We need a light outer cover for a robot's shoulder drive, to keep hands and dust off. 1,000 a year; indoors; no load except a hand.

Datum: shoulder axis and the housing's flat outer face; x forward, y up, z outward.

The housing's outline is the belt round three circles: 196 mm radius at the axis, and 115 mm at (±110, -260). A rubber strip on the cover's edge needs 1 mm between cover and face.

Under the cover stand:
- the gear case's lid, its edge the belt round 180 mm radius at the axis and 108 mm at (110, -260), to z = 12, and sloping in from there to z = 55;
- the output shaft, 110 across, to z = 88 on the axis;
- the bearing hub round it, 182 across at its top, to z = 80;
- the brake, 45 mm radius, to z = 102 at (110, -260);
- adjusting screws to z = 72 near (30, -157).

Three threaded M5 posts hold it: at (-180, -200) and (-95, -330), both 40 high, and at (-49, 115), 87 high.

A shell some 570 mm high with no load suits vacuum forming: one mould half, and ABS with a 3 mm wall. Every side has draft, from 3° at the rim to 20° on the dome, and edges are rounded so that the sheet doesn't tear or thin too far. That includes the crease at the dome's foot, where a sharp corner would strain the sheet all the way round: like the boss's foot, it has a radius of 6 mm outside and 9 mm inside, which keeps the wall at 3 mm.

The shape steps up where something stands beneath. A low shelf at z = 43 covers the rear corner and rests on the two 40 mm posts. A dome covers shaft and gears. Its face leans by 3°, so that it meets the upper post at 87 mm and rises toward the brake, while still clearing the shaft's end by about 2 mm at the top. Over the brake, a round boss rises to z = 135.

The rim follows the housing's outline. Three holes are drilled after forming. At the upper post a 12 mm flat is cut into the leaning face, so that the screw's head sits square.

The part in FreeCAD (millimetres):

```python
"""Right side cover."""

import math
import FreeCAD as App
import Part
from FreeCAD import Vector


def polar(radius, *angles, about=(0, 0)):
    return [(about[0] + radius * math.cos(math.radians(a)), about[1] + radius * math.sin(math.radians(a))) for a in angles]


CLEAR = {3: 3.4, 4: 4.5, 5: 5.5, 6: 6.6, 8: 9, 10: 11, 12: 13.5, 16: 18, 20: 22}
MOTOR_AT = (110, -260)
UNIT_TURN = math.degrees(math.atan2(MOTOR_AT[1], MOTOR_AT[0]))
COVER_Z = 55
COVER_POST = (-125, 0)
HOUSING = [(0, 0, 196), (-MOTOR_AT[0], MOTOR_AT[1], 115), (*MOTOR_AT, 115)]
SHROUD_T, SHROUD_BAND, SHROUD_LOW, SHROUD_FACE, SHROUD_TILT, SHROUD_BOSS = 3, 18, 43, 96.25, 3, 135
SHROUD_GAP, SHROUD_POSTS = 1, [(-180, -200), (-95, -330)]


def inset(discs, by):
    return [(x, y, r - by) for x, y, r in discs]


def hull(discs, z):
    """The belt round the circles, at height z."""
    pairs = list(zip(discs, discs[1:] + discs[:1]))
    out = [math.degrees(math.atan2(b[1] - a[1], b[0] - a[0]) - math.acos((a[2] - b[2]) / math.dist(a[:2], b[:2]))) for a, b in pairs]
    edges = []
    for k, (a, b) in enumerate(pairs):
        arc = polar(a[2], out[k - 1], out[k - 1] + (out[k] - out[k - 1]) % 360 / 2, out[k], about=a)
        line = polar(a[2], out[k], about=a) + polar(b[2], out[k], about=b)
        edges.append(Part.Arc(*[Vector(x, y, z) for x, y in arc]).toShape())
        edges.append(Part.LineSegment(*[Vector(x, y, z) for x, y in line]).toShape())
    return Part.Wire(edges)


def top_edges(shape):
    return max(shape.Faces, key=lambda f: f.CenterOfMass.z).Edges


def mound(discs, z0, z1, draft, edge=0):
    """An outline drawn from z0 to z1 with draft, its far edge rounded."""
    by = (z1 - z0) * math.tan(math.radians(draft))
    if len(discs) == 1:
        x, y, r = discs[0]
        body = Part.makeCone(r, r - by, z1 - z0, Vector(x, y, z0))
    else:
        body = Part.makeLoft([hull(discs, z0), hull(inset(discs, by), z1)], True, True)
    return body.makeFillet(edge, top_edges(body)) if edge else body


def holes(part, points, mouth, *steps):
    """Stepped holes from their mouth: (diameter, end) for each step."""
    for x, y in points:
        z = mouth
        for d, end in steps:
            part = part.cut(Part.makeCylinder(d / 2, z - end, Vector(x, y, end)))
            z = end
    return part


def blend(part, shape, radius):
    """Adds a body, with a fillet where it meets what is there."""
    skins = [part.Shells[0], shape.Shells[0]]
    body = part.fuse(shape).removeSplitter()
    seam = []
    for e in body.Edges:
        point = Part.Vertex(e.valueAt(e.FirstParameter + 0.4 * (e.LastParameter - e.FirstParameter)))
        if all(point.distToShape(skin)[0] < 1e-3 for skin in skins):
            seam.append(e)
    return body.makeFillet(radius, seam)


SHROUD_PLANE = App.Placement(Vector(0, 0, SHROUD_FACE), App.Rotation(Vector(1, 0, 0), -SHROUD_TILT))
SHROUD_SCREW = polar(COVER_POST[0], UNIT_TURN)[0]
SHROUD_SPOT = COVER_Z + 2 + 30 + 2.4


def shroud_body(wall=0):
    """The side cover's outside, or with wall its inside."""
    dome = mound(inset(HOUSING[::2], 2 + wall * 1.1), SHROUD_BAND + 2, 125, 20)
    above = Part.makeBox(1000, 1000, 200, Vector(-500, -500, -wall))
    dome = dome.cut(above.transformed(SHROUD_PLANE.toMatrix()))
    dome = dome.makeFillet(20 - wall, top_edges(dome))

    band = mound(inset(HOUSING, wall), 0, SHROUD_BAND, 3)
    low = mound(inset(HOUSING, wall + SHROUD_BAND * math.tan(math.radians(3))), SHROUD_BAND, SHROUD_LOW - wall, 12, 10 - wall)
    body = band.fuse(low).removeSplitter()
    body = blend(body, dome, 6 + wall)
    return blend(body, mound([(*MOTOR_AT, 64 - wall)], 90, SHROUD_BOSS - wall, 18, 9 - wall), 6 + wall)


cover = shroud_body().cut(shroud_body(SHROUD_T))
cover = cover.cut(Part.makeBox(1000, 1000, 10 + SHROUD_GAP, Vector(-500, -500, -10)))
cover = holes(cover, SHROUD_POSTS, SHROUD_LOW, (CLEAR[5], SHROUD_LOW - 4))
cover = holes(cover, [SHROUD_SCREW], SHROUD_FACE, (12, SHROUD_SPOT), (CLEAR[5], 80))

result = cover
Part.show(result)
```
